At the rear of a warehouse robot two copper contacts meet a dock's sprung collectors, at 58.8 V and 30 A. This part holds the contacts, set back so that nothing touches them by chance, and closes the opening in the end panel. The battery's charge port behind them is switched and fused.

Heights are from the floor, distances from the robot's vertical axis. The panel is curved, from radius 471 to 474 mm. Its opening is 132 mm wide, from height 125 mm up to the panel's open top edge at 177.5 mm. Another cover starts at 179 mm.

The contacts are 40 × 34 × 6 mm, centred at height 151 mm and 32 mm to each side, with their backs 458 mm from the axis. Each has an M6 screw soldered through its middle and two nuts behind: the first clamps the contact to this part, the second clamps the lead's ring against the first. The contact must not turn when they are tightened. Each collector presses with 15 N. 400 a year.

With live copper on it, this part must insulate and must not feed a fire, so I use ABS of grade V0. The curved flange, the recess and the contact seats come out of one injection mould.

The recess is 126 × 47 mm at its floor and opens outward by 1° a side, which also frees it from the tool. The contacts' faces end up at least 7 mm behind the panel's skin. That keeps them off a wall or a post, but a finger or a tool still reaches them through a recess 47 mm high, so the battery must keep its charge port switched off away from the dock. The floor is 2.8 mm thick, plenty for 15 N a contact.

Rims 2 mm high surround each contact with 0.3 mm of play and take the torque when the nuts are tightened. Between the contacts 24 mm stay free. Inner corners at the floor have 1.5 mm radii and outer ones 4 mm, so the wall stays even round the bend.

The face fills the panel's opening with 0.3 mm of play, and a 2 mm flange is glued behind it.

CAD program (CadQuery, mm):

```python
"""Charging bezel. The origin is on the floor at the robot's axis, z up. It is drawn facing the front (-y), and sits at the rear turned by 180 degrees about z."""

import cadquery as cq

SIDES = (-1, 1)
RIGHT = (1, 0, 0)
FRONT = (0, -1, 0)
CLEAR = {3: 3.4, 4: 4.5, 5: 5.5, 6: 6.6, 8: 9, 10: 11}  # clearance holes
HEIGHT = 275
SEAM_Z = 179
SEAM = 1.5
GAP = 0.5
WALL = 3
DRAFT = 1
PANEL_R = 474
PANEL_TOP = SEAM_Z - SEAM
PANEL_IN = PANEL_R - WALL
INLAY_FLANGE = 2
INLAY_TOP = PANEL_TOP + GAP
WINDOW_X, WINDOW_Z, RECESS_Y, RECESS_Z, RECESS_SIZE, BEZEL_T = 66, 125, -458, 151, (126, 47), 2.8
MOULD_FILLET, MOULD_ROUND, ROOT_FILLET = 1.5, 4, 0.7  # inside a corner, outside it, and at the foot of a rim
CONTACT, CONTACT_X = (40, 34, 6), 32  # the dock's sprung collectors press on them with 15 N each


def face_at(body, point):
    vertex = cq.Vertex.makeVertex(*point)
    return min(body.faces().vals(), key=lambda f: f.distance(vertex))


def inner_edges(face):
    return [e for wire in face.innerWires() for e in wire.Edges()]


def rounded(width, height, r):
    return cq.Sketch().rect(width, height).vertices().fillet(r)


def curved_layer(outline, inner, outer):
    ring = cq.Workplane("XY").circle(outer).circle(inner).extrude(HEIGHT)
    return cq.Workplane("XZ").polyline(outline).close().extrude(outer + 1).intersect(ring)


def inlay(face, top=INLAY_TOP):
    """A face that fills a notch of the end panel, on a flange that is glued behind it"""
    x, low = face[2][0] + 6, face[0][1] - 6
    flange = curved_layer([(-x, low), (x, low), (x, top), (-x, top)], PANEL_IN - INLAY_FLANGE, PANEL_IN)
    return flange.union(curved_layer(face, PANEL_IN - INLAY_FLANGE / 2, PANEL_R - 0.2))


RECESS = cq.Plane(origin=(0, RECESS_Y, RECESS_Z), xDir=RIGHT, normal=FRONT)


def bezel():
    x, low = WINDOW_X - 0.3, WINDOW_Z + 0.3
    frame = (
        cq.Workplane(RECESS)
        .workplane(offset=-BEZEL_T)
        .placeSketch(rounded(RECESS_SIZE[0] + 5, RECESS_SIZE[1] + 5, 5.5))
        .extrude(25, taper=-DRAFT)
        .faces(">Y")
        .edges()
        .fillet(MOULD_ROUND)
        .intersect(cq.Workplane("XY").circle(PANEL_IN - INLAY_FLANGE / 2).extrude(HEIGHT))
        .union(inlay([(-x, low), (x, low), (x, PANEL_TOP), (-x, PANEL_TOP)], INLAY_TOP + INLAY_FLANGE))
    )
    flange_back = face_at(frame, (0, INLAY_FLANGE - PANEL_IN, low - WALL))
    frame = frame.newObject(inner_edges(flange_back)).fillet(INLAY_FLANGE / 2)
    frame = frame.intersect(cq.Workplane("XY").circle(PANEL_R).extrude(INLAY_TOP))
    frame = frame.cut(cq.Workplane(RECESS).placeSketch(rounded(*RECESS_SIZE, 3)).extrude(25, taper=-DRAFT))
    floor = face_at(frame, RECESS.origin.toTuple())
    return frame.newObject(floor.Edges()).fillet(MOULD_FILLET)


contacts = cq.Workplane(RECESS).pushPoints([(s * CONTACT_X, 0) for s in SIDES])

# rims keep the contacts from turning
pockets = contacts.rect(CONTACT[0] + 0.6, CONTACT[1] + 0.6).extrude(2, combine=False).edges("|Y").fillet(3)
rims = (
    cq.Workplane(RECESS)
    .pushPoints([(s * CONTACT_X, 0) for s in SIDES])
    .rect(CONTACT[0] + 4.6, CONTACT[1] + 4.6)
    .extrude(2)
    .edges("|Y")
    .fillet(5)
    .cut(pockets)
)

piece = bezel().union(rims)
floor = face_at(piece, RECESS.origin.toTuple())
piece = piece.newObject(inner_edges(floor)).fillet(ROOT_FILLET)
piece = piece.cut(
    cq.Workplane(RECESS)
    .pushPoints([(s * CONTACT_X, 0) for s in SIDES])
    .circle(CLEAR[6] / 2)
    .extrude(-BEZEL_T)
)

result = piece
```
